Water for a washing robot arrives through a boom that turns endlessly on a hollow spindle. This is the fixed housing round that spindle, hung from a deck.

Datum: the deck's underside, on the spindle's axis, z up.
- Deck: 6.35 mm thick, 30.3 mm hole; a nut 5 mm high goes on top.
- Spindle: 19.95 mm across. A collar sits on it at z 12.2 and a circlip at z −42, with the housing between.
- Two plain bushes, 20 × 22 × 8, spaced as far apart as possible.
- O-rings 17 × 2 lie in the spindle's grooves at z −8 and −32. Water leaves the spindle sideways at z −21, in every position.
- Outlet: R1/4 male pipe, level, at z −21.
- 8 bar; 52 N m from the boom.
- The spindle goes in from above with its seals on. 100 a year.

Water, a sealing bore and threads point to brass. C360 turns cleanly and doesn't rust under the seals. It is nickel-plated outside, with the bore masked to keep its size.

A bush sits at each end, with centres 46 mm apart. The boom's 52 N m then loads each with 52 / 0.046 = 1.13 kN, or 7.1 MPa. Both seats are bored to 22 mm.

Between them the seals run in a 20.2 mm bore. An O-ring pushed past a cross hole would be cut, so the bore opens to 21.4 mm round the port. Ramps of 17 degrees lead the seals in at the top and out of that relief. The relief also lets water reach the outlet whatever way the boom points.

The body is 41 mm across, which gives the G1/4 thread nearly 10 mm of wall. Its shoulder bears on the deck. A 30 mm neck, 12 mm high, passes through for the nut.

The model, in FreeCAD:

```python
"""Swivel body."""

import FreeCAD as App
import Part
from FreeCAD import Vector

G14 = 13.16
LEAD_IN = 0.5
SWIVEL_D = 41
SWIVEL_DEPTH = 42
NECK_D = 30
NECK_L = 12
PORT_Z = -21
SEAL_BORE = 20.2
SWIVEL_BUSH, BUSH_SEAT = (20.1, 22.05, 8), 22  # two bushes bear the boom; as sold, and their H7 seat, which closes the bore to 20.045 on the 19.95 spindle


def half_section(points):
    """Half of a turned piece, from (diameter, z) points."""
    return Part.Face(Part.makePolygon([Vector(d / 2, 0, z) for d, z in points + points[:1]]))


def turned(points):
    return half_section(points).revolve(Vector(0, 0, 0), Vector(0, 0, 1), 360)


def groove(d, z, width):
    return turned([(d, z), (3 * d, z), (3 * d, z + width), (d, z + width)])


SWIVEL_PROFILE = [(SWIVEL_D - 1, -SWIVEL_DEPTH), (SWIVEL_D, LEAD_IN - SWIVEL_DEPTH), (SWIVEL_D, 0), (NECK_D, 0), (NECK_D, NECK_L - 1), (NECK_D - 2, NECK_L)]
SEAL_FREE, SEAL_RAMP = SEAL_BORE + 1.2, 2  # the O-rings meet no edge: ramps of 17 degrees lead them into the bore, and past the port
UPPER_SEAT, LOWER_SEAT = ([(BUSH_SEAT + 2 * LEAD_IN, z), (BUSH_SEAT, z + s * LEAD_IN), (BUSH_SEAT, z + s * SWIVEL_BUSH[2]), (d, z + s * SWIVEL_BUSH[2])]
                          for z, s, d in ((NECK_L, -1, SEAL_FREE), (-SWIVEL_DEPTH, 1, SEAL_BORE)))
SEAL_MOUTH = (SEAL_BORE, UPPER_SEAT[-1][1] - SEAL_RAMP)
PORT_RELIEF = [(SEAL_BORE, PORT_Z + 7 + SEAL_RAMP), (SEAL_FREE, PORT_Z + 7), (SEAL_FREE, PORT_Z - 7), (SEAL_BORE, PORT_Z - 7 - SEAL_RAMP)]
SWIVEL_BORE = [*UPPER_SEAT, SEAL_MOUTH, *PORT_RELIEF, *reversed(LOWER_SEAT)]
NECK_RELIEF = (NECK_D - 2.2, 0, 2.65)

body = turned(SWIVEL_PROFILE + SWIVEL_BORE)
body = body.cut(groove(*NECK_RELIEF)).removeSplitter()
body = body.cut(Part.makeCylinder(G14 / 2, SWIVEL_D, Vector(0, 0, PORT_Z), Vector(0, 1, 0)))  # G1/4

result = body
Part.show(result)
```
